- Two coils of different phases share each slot of a 200 V servo motor's stator. This part keeps them apart.
- It stands on the slot's middle plane. Measured from the motor's axis, the slot runs from radius 39.8 to 54.5.
- The bobbin flanges on either side stop 0.25 mm short of that plane.
- The core is 75 mm long. The flanges stand 8 mm past each end, where a connection board closes the rear.
- It is pushed in endwise between wound coils, before the yoke closes the slot, and is then fixed by impregnating varnish.
- Continuous heat up to 130 °C; no mechanical load after varnishing.
- Twelve per motor, 240,000 a year.

The gap between the flanges is 2 × 0.25 = 0.5 mm, so a flat sheet 0.5 mm thick fills it. Aramid paper suits the task: it stands 130 °C with margin, takes up varnish and is stiff enough to be pushed in endwise.

The strip is 14.4 mm wide in a slot 14.7 mm deep. It covers practically the whole height of both coils, yet doesn't jam when the yoke comes on. Its length of 90 mm reaches 7.5 mm past each end of the core, so the end turns are parted too, and it stays 0.5 mm short of the board.

A plain rectangle needs only a steel-rule die, the cheapest tool for sheet. The corners have a 1 mm radius, so they don't catch on the wire as the strip slides in.

The model, in build123d:

```python
"""Phase separator, drawn flat: x runs along the motor's axis, y outward along the slot.

The origin is the middle of one face, 47 mm from the motor's axis; the slot's middle plane is z = 0.25.
"""

import math
from build123d import *

SHEET = 0.5
SHEETS = 150
CORE_L = SHEET * SHEETS
BOBBIN_H = 8
SEPARATOR_T, SEPARATOR_W = 0.5, 14.4  # aramid paper between the two phases of each slot


def outline(corners, plane=Plane.XY):
    """A sketch through corners (x, y) or (x, y, radius)."""
    with BuildSketch(plane) as sketch:
        with BuildLine():
            Polyline(*[c[:2] for c in corners], close=True)
        make_face()
        for radius in sorted({c[2] for c in corners if len(c) > 2} - {0}):
            places = [c[:2] for c in corners if c[2:] == (radius,)]
            fillet([v for v in sketch.vertices() if any(math.dist((v.X, v.Y), p) < 1e-5 for p in places)], radius)
    return sketch.sketch


SEPARATOR_CORNERS = [(x * (CORE_L / 2 + BOBBIN_H - 0.5), y * SEPARATOR_W / 2, 1) for x, y in ((1, -1), (1, 1), (-1, 1), (-1, -1))]

with BuildPart() as separator:
    extrude(outline(SEPARATOR_CORNERS), amount=SEPARATOR_T)

result = separator.part
```
